Two flat levers in a busway switch box, a cover latch and a duct lock, each turn on a pivot carried by thin sheet. One pivot design should serve both places.

- Latch: lever 3 mm thick, on 1.5 mm sheet.
- Duct lock: lever 2.5 mm thick, on 2 mm sheet.
- In both places two washers, each 1.6 mm thick with a 6.4 mm bore, part lever and sheet.
- Levers and sheets have 6 mm holes.
- The pivot enters from the sheet's free side. A stocked DIN 6799 clip, size 4 and 0.7 mm thick, goes on beyond the lever.
- The levers swing up to 12 degrees and must not bind.
- Side load: 150 N at the middle of the lever's thickness.
- Dry indoor air, up to 40 °C.
- Quantity: 2,000 a year, two per box.

Both stacks come to the same height: 1.5 + 3.2 + 3 = 7.7 mm at the latch and 2 + 3.2 + 2.5 = 7.7 mm at the duct lock. One headed pin therefore fits both. It is turned complete from free-cutting steel bar and zinc plated.

- The clip's groove starts 8.2 mm below the head, which leaves the lever about 0.5 mm of end play.
- The shank is 5.8 mm, so it has 0.2 mm of play in the 6 mm holes.
- The groove is 4 mm in diameter and 0.8 mm wide for the 0.7 mm clip, with 2 mm of shank left beyond it. It lies outside the lever, so the side load does not bend the pin there.
- The load bends the full shank at the sheet's face: 150 x 4.7 / (π x 5.8³ / 32) = 37 MPa, which is low for this steel.
- The head is 9 mm across and 0.8 mm thick. A 0.5 mm chamfer leads the tip through the washers.

CAD program (OpenSCAD, mm):

```openscad
// Latch pin.

$fn = 96;

PLAY = 0.3;
TOP = 274;
LATCH_Z = 266.1;
PIN_D = 5.8;
GROOVE_D = 4;
GROOVE_W = 0.8;
LATCH_PIN = 11;
LATCH_HEAD = [9, 0.8];  // diameter, height
LATCH_GROOVE = LATCH_Z - PLAY - GROOVE_W - TOP + LATCH_PIN;
CHAMFER = 0.5;

rotate_extrude()
    polygon([
        [0, 0],
        [PIN_D / 2 - CHAMFER, 0],
        [PIN_D / 2, CHAMFER],
        // for a DIN 6799 clip
        [PIN_D / 2, LATCH_GROOVE],
        [GROOVE_D / 2, LATCH_GROOVE],
        [GROOVE_D / 2, LATCH_GROOVE + GROOVE_W],
        [PIN_D / 2, LATCH_GROOVE + GROOVE_W],
        // head
        [PIN_D / 2, LATCH_PIN],
        [LATCH_HEAD[0] / 2, LATCH_PIN],
        [LATCH_HEAD[0] / 2, LATCH_PIN + LATCH_HEAD[1]],
        [0, LATCH_PIN + LATCH_HEAD[1]]
    ]);
```
